- Front wheel of a tracked pool cleaner: takes the motor's drive, moves the track and passes power to a brush. Z runs outward from the side frame.
- Track: inner face at radius 71.5; two rows of teeth, 3.2 mm high and 55 to a turn, staggered by half a pitch, at Z 9 to 33.4 and 37 to 48.
- Two pinions on a 50 mm radius: 12 teeth, module 2, 20 degrees, shift 0.4, Z 12.5 to 26.
- Bush pressed into the hub: 26.5 mm outside at Z 12.8, 25.9 mm at Z 42.8.
- Frame ribs under the wheel reach Z 24; a ring there leaves 18.5 mm radius for the hub.
- Cover disc: sleeve of 52.2 mm bore, mouth at Z 42, inward bead to 51.5 mm at Z 43.8 to 45; its back is at Z 55.6.
- 5.5 N m peak, 24 rpm, wet and ungreased. 40,000 a year.

Both pinions lie inside the track's circle, so one internal gear serves them. Their 50 mm orbit plus their 12 mm pitch radius gives 62 mm, hence 62 teeth. Acetal suits gears that run wet without grease, and moulding makes gear, rim and hub in one piece.

Peak tooth force is 5.5 / 0.062 = 89 N over 13 mm of face. About 2.4 mm of wall is left between the gear's roots and the track grooves.

The web lies at Z 28 to 30.4, 4 mm clear of the frame's ribs. Four openings leave four spokes, each with two ribs. The 32 mm hub turns inside the frame's ring.

A 2.4 mm ring between the groove rows guides the track with 0.6 mm of play each side. It also hides the mould's parting.

For the disc there are eight fingers: four with 0.5 mm barbs that catch its bead, and four plain ones that centre it.

CAD program (build123d, mm):

```python
"""Drive wheel. Rim for the track, ring gear inside it, four spokes, and snap fingers for the wheel disc."""

import math
from build123d import *

DRAFT, SHUT_OFF = 0.6, 3  # the second for edges along which a mould's steel shuts on steel
ROOT, RIB_ROOT = 1.2, 0.8  # radii of inside corners: between walls, and behind a face that would show a sink
FRONT_R = 71.5
TRACK_TOOTH = 3.2
GUIDE = (34, 36.4)
FRONT_GROOVES = 55
WHEEL = (10, 48)
WHEEL_WEB = (28, 30.4)
MODULE = 2
RING_TEETH = 62
SHIFT = 0.4
BACKLASH = 0.3
PINION = (12.5, 26)
STUB_D, STUB = 22, (11, 43.3)
SNAP_R = 26
SNAP_BEAD = 45.2
SNAP_WIDE = 8.6
DISC_FACE = 57.8


def lean(height, degrees=DRAFT):
    return abs(height) * math.tan(math.radians(degrees))


def polar(radius, degrees):
    return radius * math.cos(math.radians(degrees)), radius * math.sin(math.radians(degrees))


def rect(x0, x1, y0, y1, radius=0):
    return [(x0, y0, radius), (x1, y0, radius), (x1, y1, radius), (x0, y1, radius)]


def outline(points, z=0.0, inset=0.0):
    """A closed wire through corners (x, y) or (x, y, radius), drawn in by inset."""
    spots = [Vector(p[0], p[1], z) for p in points]
    hand = math.copysign(1, sum(a.X * b.Y - a.Y * b.X for a, b in zip(spots, spots[1:] + spots[:1])))
    ends, edges = [], []
    for k, p in enumerate(points):
        into, out = (spots[k] - spots[k - 1]).normalized(), (spots[(k + 1) % len(spots)] - spots[k]).normalized()
        turn = hand * into.cross(out).Z / (1 + into.dot(out))
        corner = spots[k] + Vector(-into.Y - out.Y, into.X + out.X) * (hand * inset / (1 + into.dot(out)))
        radius = max(p[2] - inset * math.copysign(1, turn), 0.2) if p[2:] and p[2] else 0
        crest = corner + (out - into).normalized() * (radius * (math.hypot(1, turn) - 1))
        ends.append((corner - into * (radius * abs(turn)), crest, corner + out * (radius * abs(turn))))
    for a, b in zip(ends, ends[1:] + ends[:1]):
        if a[0] != a[2]:
            edges.append(Edge.make_three_point_arc(*a))
        edges.append(Edge.make_line(a[2], b[0]))
    return Wire(edges)


def drafted(points, z0, z1, draft=DRAFT, inset=0.0):
    """An outline at z0 that narrows toward z1."""
    if not draft:
        return Solid.extrude(Face(outline(points, z0, inset)), (0, 0, z1 - z0))
    return Solid.make_loft([outline(points, z0, inset), outline(points, z1, inset + lean(z1 - z0, draft))], ruled=True)


def turned(*profile):
    """A profile of (radius, z) or (radius, z, rounding), revolved about Z."""
    return Solid.revolve(Plane.XZ * Face(outline(profile)), 360, Axis.Z)


def post(d, z0, z1, draft=DRAFT):
    """A round post or core pin, d across at z0, that narrows toward z1."""
    return turned((0, z0), (d / 2, z0), (d / 2 - lean(z1 - z0, draft), z1), (0, z1))


def rooted_post(d, z0, z1, radius=ROOT):
    """A post on a wall's face at z0, with a rounded root."""
    sunk, toe = z0 - math.copysign(1, z1 - z0), d / 2 + radius + 0.2
    return turned((0, sunk), (toe, sunk), (toe, z0), (d / 2, z0, radius), (d / 2 - lean(z1 - z0), z1), (0, z1))


def block(x0, x1, y0, y1, z0, z1):
    return Solid.make_box(abs(x1 - x0), abs(y1 - y0), abs(z1 - z0), Plane((min(x0, x1), min(y0, y1), min(z0, z1))))


def rib(a, b, z0, z1, thick=1.8):
    """A drafted rib from a to b, with its root at z0."""
    middle, run = (Vector(*a) + Vector(*b)) / 2, Vector(*b) - Vector(*a)
    return Plane(middle, x_dir=run.normalized(), z_dir=(0, 0, 1)) * drafted(rect(-run.length / 2, run.length / 2, -thick / 2, thick / 2), z0, z1)


def round_foot(body, radius):
    """A body with the edges of its lowest face rounded."""
    return body.fillet(radius, body.faces().sort_by(Axis.Z)[0].edges())


def one(part):
    """The single solid of a finished piece."""
    (solid,) = part.solids()
    return solid


def toothed(count, flank, z):
    """A wire of teeth, the first along X. flank: (radius, half angle) from root to tip."""
    edges = []
    for k in range(count):
        at = lambda r, a: Vector(*polar(r, a + 360 * k / count), z)
        up, down = [at(r, -a) for r, a in flank], [at(r, a) for r, a in flank[::-1]]
        edges += [Edge.make_spline(side) if len(side) > 2 else Edge.make_line(*side) for side in (up, down)]
        edges.append(Edge.make_three_point_arc(up[-1], at(flank[-1][0], 0), down[0]))
        edges.append(Edge.make_three_point_arc(down[-1], at(flank[0][0], 180 / count), at(flank[0][0], 360 / count - flank[0][1])))
    return Wire(edges)


def gear(count, root, tip, play, z0, z1):
    """Involute teeth of 20 degrees, drafted from z0 to z1."""
    pitch, pressure, involute = MODULE * count / 2, math.radians(20), lambda a: math.tan(a) - a
    base, wires = pitch * math.cos(pressure), []
    for z, less in ((z0, 0), (z1, lean(z1 - z0))):
        half = (MODULE * (math.pi / 2 + 2 * SHIFT * math.tan(pressure)) + play - 2 * less) / 2 / pitch + involute(pressure)
        radii = [root + (tip - root) * k / 4 - less for k in range(5)]
        wires.append(toothed(count, [(r, math.degrees(half - involute(math.acos(min(base / r, 1))))) for r in radii], z))
    return Solid.make_loft(wires, ruled=True)


def sprocket(count, radius):
    """A wheel's crowned rim with its guide ring, and two rows of grooves for the track's teeth; the first of the inner row lies along X."""
    def section(z):
        less = lean(z - GUIDE[0])
        rim = Face(toothed(count, [(r - less, 180 / count - math.degrees((wide / 2 + less) / r)) for r, wide in ((radius - TRACK_TOOTH - 0.5, 3.8), (radius, 5))], z))
        first = lambda x, y: -0.01 < math.degrees(math.atan2(y, x)) < 360 / count - 0.01
        rim = rim.fillet_2d(RIB_ROOT, [corner for corner in rim.vertices() if first(corner.X, corner.Y) and math.hypot(corner.X, corner.Y) < radius - TRACK_TOOTH])
        groove = [edge for edge in rim.edges() if first((edge @ 0.5).X, (edge @ 0.5).Y)]
        return Wire([edge.rotate(Axis.Z, 360 * k / count) for k in range(count) for edge in groove])
    inner, outer = (Solid.make_loft([section(z) for z in ends], ruled=True) for ends in ((WHEEL[0], GUIDE[0]), (GUIDE[1], WHEEL[1])))
    return Rot(0, 0, 180 / count) * inner + [post(2 * radius - 0.1, *GUIDE, 0), outer]


def ring_gear_room():
    return gear(RING_TEETH, 61, 65.2, BACKLASH / 2, PINION[0] + 0.5, WHEEL_WEB[0])


def wheel_bush_seat(grow=0.0):
    return post(STUB_D + 4.5 + grow, STUB[0] + 1.8, STUB[1] - 0.5)


SNAP_NECK = SNAP_R - 0.4


def snap_lane():
    """A finger's width and the window under its barb, which both narrow toward the tip."""
    return drafted(rect(SNAP_R - 9, SNAP_R + 2, -SNAP_WIDE / 2, SNAP_WIDE / 2), 0, 60, SHUT_OFF, -lean(SNAP_BEAD, SHUT_OFF))


def snap_finger(foot, end, barb=0.0, back=0):
    """One finger of a ring snap, on X. Without a barb it only centres the sleeve. back: the slope by which the barb lets go."""
    hook = [(SNAP_NECK + barb, SNAP_BEAD + lean(barb, back)), (SNAP_NECK + barb, SNAP_BEAD + 1.3)] * bool(barb)
    root = SNAP_NECK + lean(SNAP_BEAD - foot, -0.8 if barb else 0.8)
    return turned((SNAP_NECK - 2 - lean(end - foot, 1.2 if barb else 0.8), foot), (root, foot), (SNAP_NECK, SNAP_BEAD), *hook, (SNAP_NECK - 0.5, end), (SNAP_NECK - 1.8, end)) & snap_lane()


def snap_window(top):
    """The way of the steel that forms a barb, from the middle of the finger outward."""
    return (snap_lane() & block(0, 40, -9, 9, 0, top)) - post(2 * SNAP_NECK - 2.4, 0, 60, 0)


web, face = WHEEL_WEB
with BuildPart() as wheel:
    add(post(134, web, WHEEL[1], 0))
    add(round_foot(post(130.8, WHEEL[1], face), ROOT), mode=Mode.SUBTRACT)
    add([rooted_post(32, web, STUB[0] + 1.8), rooted_post(31.6, face, STUB[1] - 0.5)])
    with PolarLocations(0, 4):
        add(snap_window(face + 1), mode=Mode.SUBTRACT)
        add([snap_finger(web, DISC_FACE - 2.2, 0.5)] + [rib((12.5, y), (65.6, y), face, face + 8) for y in (-8, 8)])
    with PolarLocations(0, 4, 45):
        add(snap_finger(face - 1, DISC_FACE - 2.2))
        add(drafted([(30, 0, 8), (56, -24, 5), (61, 0, 30), (56, 24, 5)], web, face, 0), mode=Mode.SUBTRACT)
    add(wheel_bush_seat(-0.08), mode=Mode.SUBTRACT)
    add(sprocket(FRONT_GROOVES, FRONT_R) - [post(131.2, WHEEL[0], PINION[0] + 0.5), ring_gear_room(), post(133, web, WHEEL[1], 0)])

result = one(wheel.part)
```
